We need a leg that swings out to hold up a raised table leaf and parks against the frame otherwise. Datum: its axis at floor level, −y pointing out from the table.

- **Arm:** shoulder at x = 35. Its tenon is 14 mm thick, 75 mm high and 55 mm long, centred at y = −13.5 and 678.5 mm up. Two 8 mm pegs cross it 30 mm from the shoulder, 20 mm above and below its middle.
- **Parked:** a fixed rail occupies y = 8 to 35 from 616 mm up to the top at 741 mm. It stops the leg.
- **Open:** the leaf rests on the leg's head at 738 mm, in a seat 44.5 mm wide. The seat's stop lies 21.5 mm outward of the arm's centreline.

Loads: 800 N down, 150 N sideways at the foot. It is too long for our lathe. Make 240 a year.

The leaf's load puts 800 N on the 34 mm ankle, up to 24.5 mm off its centre. That is about 6 MPa, and pine is enough.

The head starts 70 mm square. A notch from 614 mm upward removes everything behind y = 8, so the leg nests round the fixed rail with 2 mm to spare below it. The notched face is also the parking stop. What remains is 43 mm thick and drops into the 44.5 mm seat. At the foot of the notch, 150 N gives 150 × 614 / 21,600 = 4.3 MPa.

The arm's mortise is centred in that 43 mm, with a 14.5 mm cheek on each side, and is 56 mm deep for the 55 mm tenon.

Below, the leg tapers from 66 mm to the ankle, which is set 11 mm inward so that the toe points straight out. It is sawn, drilled, notched and mortised, and shaped on the mill in one piece.

CAD program (CadQuery, mm):

```python
"""Left swing leg."""

from math import atan2, cos, sin, sqrt
import cadquery as cq

HEIGHT = 768
BOARD = 27
EDGE_ROUND = 3
DOWEL_D = 8
LEG_Y = 162
LEG_D, ANKLE_D, FOOT_D, PAD_D = 66, 34, 57, 66  # the pad lies about the ankle's axis, so only the toe overhangs it
ANKLE_Z, TOE_Z, PAD_Z = 90, 21, 10
OFFSET, TOE_R = 11, 16  # the ankle stands back toward the heel
QUIRK_R = 3.5  # a leg outgrows the lathe and is milled: the crease between pad and toe keeps the cutter's radius
HEAD, HEAD_LENGTH, POMMEL = 70, 195, 28  # square head, and the cove that leads up to it
APRON_DEPTH = 125
APRON_THICK = 27
TENON_THICK, TENON_WIDTH, TENON_LENGTH, TENON_PEG = 14, 75, 55, 30  # peg: from the shoulder
PEG_ROWS = (-20, 20)
END_ROOM = 1
HEAD_ROOM, NOTCH_ROOM = 3, 2  # over a swing leg and its arm, and under the long apron
UNDER = HEIGHT - BOARD
SHOULDER_Z = UNDER - HEAD_LENGTH
FLARE_R = FOOT_D / 2 + OFFSET + 1  # the cove runs out just beyond the toe
APRON_Z = UNDER - APRON_DEPTH / 2
INSIDE_Y = LEG_Y - HEAD / 2
APRON_Y = INSIDE_Y + APRON_THICK / 2
NOTCH = APRON_DEPTH + NOTCH_ROOM
KNUCKLE = HEAD - APRON_THICK  # what the notch leaves of the head's thickness
PIVOT_Y = INSIDE_Y + APRON_THICK + KNUCKLE / 2
PEG_DEPTH = KNUCKLE


def cove_middle(start, end):
    """Middle of the arc that leaves start upright and flares out to end."""
    dx, dz = end[0] - start[0], end[1] - start[1]
    radius = (dx**2 + dz**2) / (2 * dx)
    half_turn = atan2(dz, radius - dx) / 2
    return start[0] + radius * (1 - cos(half_turn)), start[1] + radius * sin(half_turn)


def pad_foot():
    """Pad, toe and cove, turned about the ankle's axis and trimmed to the foot's round."""
    ankle, flare = (ANKLE_D / 2, ANKLE_Z), (FLARE_R, TOE_Z)
    return (
        cq.Workplane("XZ", origin=(0, OFFSET, 0))
        .lineTo(PAD_D / 2, 0)
        .lineTo(PAD_D / 2, PAD_Z)
        .radiusArc(flare, -TOE_R)
        .threePointArc(cove_middle(ankle, flare), ankle)
        .lineTo(0, ANKLE_Z)
        .close()
        .revolve(360, (0, 0, 0), (0, 1, 0))
        .edges(cq.selectors.NearestToPointSelector((0, OFFSET, PAD_Z)))
        .fillet(QUIRK_R)
        .intersect(cq.Workplane("XY").circle(FOOT_D / 2).extrude(ANKLE_Z))
    )


def square_head(length):
    """The cove from the round shoulder out to the corners of the head, and the head above it."""
    shoulder, corner = (LEG_D / 2, SHOULDER_Z), (HEAD / sqrt(2), SHOULDER_Z + POMMEL)
    blank = cq.Workplane("XY").rect(HEAD, HEAD).extrude(length).edges("|Z").fillet(EDGE_ROUND)
    return (
        cq.Workplane("XZ")
        .moveTo(0, SHOULDER_Z)
        .lineTo(*shoulder)
        .threePointArc(cove_middle(shoulder, corner), corner)
        .lineTo(corner[0], length)
        .lineTo(0, length)
        .close()
        .revolve(360, (0, 0, 0), (0, 1, 0))
        .intersect(blank)
    )


def make_swing_leg():
    """Mortised for its arm, and notched to nest round the long apron."""
    taper = (
        cq.Workplane("XY", origin=(0, OFFSET, ANKLE_Z))
        .circle(ANKLE_D / 2)
        .workplane(offset=SHOULDER_Z - ANKLE_Z)
        .center(0, -OFFSET)
        .circle(LEG_D / 2)
        .loft()
    )
    mortise = (
        cq.Workplane("YZ", origin=(HEAD / 2, LEG_Y - PIVOT_Y, APRON_Z))
        .rect(TENON_THICK, TENON_WIDTH)
        .extrude(-(TENON_LENGTH + END_ROOM))
    )
    pegs = (
        cq.Workplane("XZ", origin=(HEAD / 2 - TENON_PEG, -HEAD / 2, APRON_Z))
        .pushPoints([(0, z) for z in PEG_ROWS])
        .circle(DOWEL_D / 2)
        .extrude(-PEG_DEPTH)
    )
    notch = (
        cq.Workplane("XY", origin=(0, LEG_Y - APRON_Y, UNDER))
        .rect(HEAD, APRON_THICK)
        .extrude(-NOTCH)
    )
    return (
        square_head(UNDER - HEAD_ROOM)
        .union(taper)
        .union(pad_foot())
        .cut(mortise)
        .cut(pegs)
        .cut(notch)
    )


result = make_swing_leg()
```
